This part is the right side of a shelf cart: it holds two 686 mm long shelves above the casters, takes 1,150 N down at each end from the two together, and is washed daily; we need 2,000 a year. Measuring in mm from mid-length, the floor and the side plane inward, it rests on two 127 wide channels at ±232, 159.2 high and ending 7.5 in, with M8 bolts at ±202 and ±262, 16.5 in, while wheels swivel below up to 127 high. Shelf tabs lap the side plane out to ±371, at heights 274–308 and 796–830; a 20 mm upright handle tube sits at −356.5, 15.5 in, with lengthwise M5 screws at 768 and 819, and a bumper's 4 mm rivets enter from the side at +364, heights 631, 691 and 751.

Two legs and a runner in one length of 304 angle, 29 x 29 x 3 mm, need no joint at the bottom corners. The flange in the side plane points outward: it seats the shelf tabs and bumper, and along the runner becomes a skirt ending 6 mm above the wheels. The other flange faces the shelf ends with 0.5 mm to spare, backs the handle tube, and forms the ledge on the channels.

The bends have a 60 mm radius. At 120 mm they would run into the lower tabs and the bolt holes. The leg's load acts 90 mm outside the outer bolts, so 1,150 x 90 / 600 mm³ gives 173 MPa at the hole, against about 230 MPa yield.

The blank is laser-cut with its bolt holes, folded to an angle, then bent in a die. The five leg holes are drilled last, clear of any stretching. The legs' top corners are rounded.

CAD program (FreeCAD, mm):

```python
"""Right frame. Two legs and a runner in one length of angle. Origin: middle of the runner's heel."""

import math

import FreeCAD as App
import Part
from FreeCAD import Vector

SHELF_L, SHELF_W, SHELF_T = 686, 457, 2
EDGE_H = 38  # raised and lowered edges, outside
UPPER_Z = 834  # shelf floors
SIDE_Y = SHELF_W / 2 - SHELF_T  # outer faces of the frames
THIN_T = 1.2
CASTER_X = 232
CASTER_Y = 167
CASTER_H = 154
BOLT_X, BOLT_Y, BOLT_HOLE = 60, 86, 9
LINER_T = 4
CHANNEL_Z = CASTER_H + LINER_T + THIN_T  # top face
ANGLE_W, ANGLE_T, HEEL_R = 29, 3, 4  # formed angle, with its inside radius
FRAME_R = 60  # inside of the U
NECK_DEPTH, NECK_SLOPE = 5, 20  # the inner flange narrows through each bend
FIT = 0.5  # between leg and end wall, closed by the weld
LEG_X = SHELF_L / 2 + FIT
RUNNER_Z = CHANNEL_Z + ANGLE_T
LEG_H = UPPER_Z + EDGE_H - RUNNER_Z
TIP_R, INNER_TIP_R = 8, 3  # top corners of each leg
HANDLE_Y = 211
HANDLE_Z = 742
SCREW_HEIGHTS = (26, 77)  # above the tube's ends
SCREW_HOLE = 5.5
RIVET_X, BUMPER_Z = 364, 691  # middle rivet
RIVET_PITCH = 60
RIVET_HOLE = 4.1


RUNNER_HOLES = [Vector(x + dx, SIDE_Y - CASTER_Y - BOLT_Y / 2, 0) for x in (-CASTER_X, CASTER_X) for dx in (-BOLT_X / 2, BOLT_X / 2)]
HANDLE_HOLES = [Vector(-LEG_X, SIDE_Y - HANDLE_Y, HANDLE_Z + h - RUNNER_Z) for h in SCREW_HEIGHTS]
RIVET_HOLES = [Vector(RIVET_X, 0, BUMPER_Z + k * RIVET_PITCH - RUNNER_Z) for k in (-1, 0, 1)]
FRAME_HOLES = [
    (RUNNER_HOLES, Vector(0, 0, -1), BOLT_HOLE),
    (HANDLE_HOLES, Vector(-1, 0, 0), SCREW_HOLE),
    (RIVET_HOLES, Vector(0, 1, 0), RIVET_HOLE),
]


def angle_section(origin):
    """The frames' angle; the heel lies on the origin, the flanges run to -x and +y."""
    bend = HEEL_R + ANGLE_T
    diagonal = Vector(1, -1, 0) * math.sqrt(0.5)
    center = origin + Vector(-bend, bend, 0)

    a = origin + Vector(-ANGLE_W, 0, 0)
    b = origin + Vector(-bend, 0, 0)
    c = origin + Vector(0, bend, 0)
    d = origin + Vector(0, ANGLE_W, 0)
    e = origin + Vector(-ANGLE_T, ANGLE_W, 0)
    f = origin + Vector(-ANGLE_T, bend, 0)
    g = origin + Vector(-bend, ANGLE_T, 0)
    h = origin + Vector(-ANGLE_W, ANGLE_T, 0)
    return Part.Wire([
        Part.LineSegment(a, b).toShape(),
        Part.Arc(b, center + diagonal * bend, c).toShape(),
        Part.LineSegment(c, d).toShape(),
        Part.LineSegment(d, e).toShape(),
        Part.LineSegment(e, f).toShape(),
        Part.Arc(f, center + diagonal * HEEL_R, g).toShape(),
        Part.LineSegment(g, h).toShape(),
        Part.LineSegment(h, a).toShape(),
    ])


mid = FRAME_R * (1 - math.sqrt(0.5))
left_top = Vector(-LEG_X, 0, LEG_H)
left_bend = Vector(-LEG_X, 0, FRAME_R)
runner_start = Vector(-LEG_X + FRAME_R, 0, 0)
runner_end = Vector(LEG_X - FRAME_R, 0, 0)
right_bend = Vector(LEG_X, 0, FRAME_R)
right_top = Vector(LEG_X, 0, LEG_H)
path = Part.Wire([
    Part.LineSegment(left_top, left_bend).toShape(),
    Part.Arc(left_bend, Vector(-LEG_X + mid, 0, mid), runner_start).toShape(),
    Part.LineSegment(runner_start, runner_end).toShape(),
    Part.Arc(runner_end, Vector(LEG_X - mid, 0, mid), right_bend).toShape(),
    Part.LineSegment(right_bend, right_top).toShape(),
])
frame = path.makePipeShell([angle_section(left_top)], True, False).removeSplitter()

top_edges = [e for e in frame.Edges if e.CenterOfMass.z > LEG_H - 0.01]
frame = frame.makeFillet(TIP_R, [e for e in top_edges if abs(e.CenterOfMass.x) > LEG_X + ANGLE_W - 0.01])
top_edges = [e for e in frame.Edges if e.CenterOfMass.z > LEG_H - 0.01]
frame = frame.makeFillet(INNER_TIP_R, [e for e in top_edges if e.CenterOfMass.y > ANGLE_W - 0.01])

floor = FRAME_R - NECK_DEPTH / math.tan(math.radians(NECK_SLOPE))  # half the width at full depth
necks = [
    Part.makeWedge(
        x - floor, ANGLE_W - NECK_DEPTH, -floor, -FRAME_R, x - FRAME_R,
        x + floor, ANGLE_W, floor, FRAME_R, x + FRAME_R,
    )
    for x in (-LEG_X, LEG_X)
]
for neck in necks:
    frame = frame.cut(neck)

for places, direction, d in FRAME_HOLES:  # from the angle's outer faces
    for place in places:
        frame = frame.cut(Part.makeCylinder(d / 2, ANGLE_T, place, direction))

result = frame.removeSplitter()
Part.show(result)
```
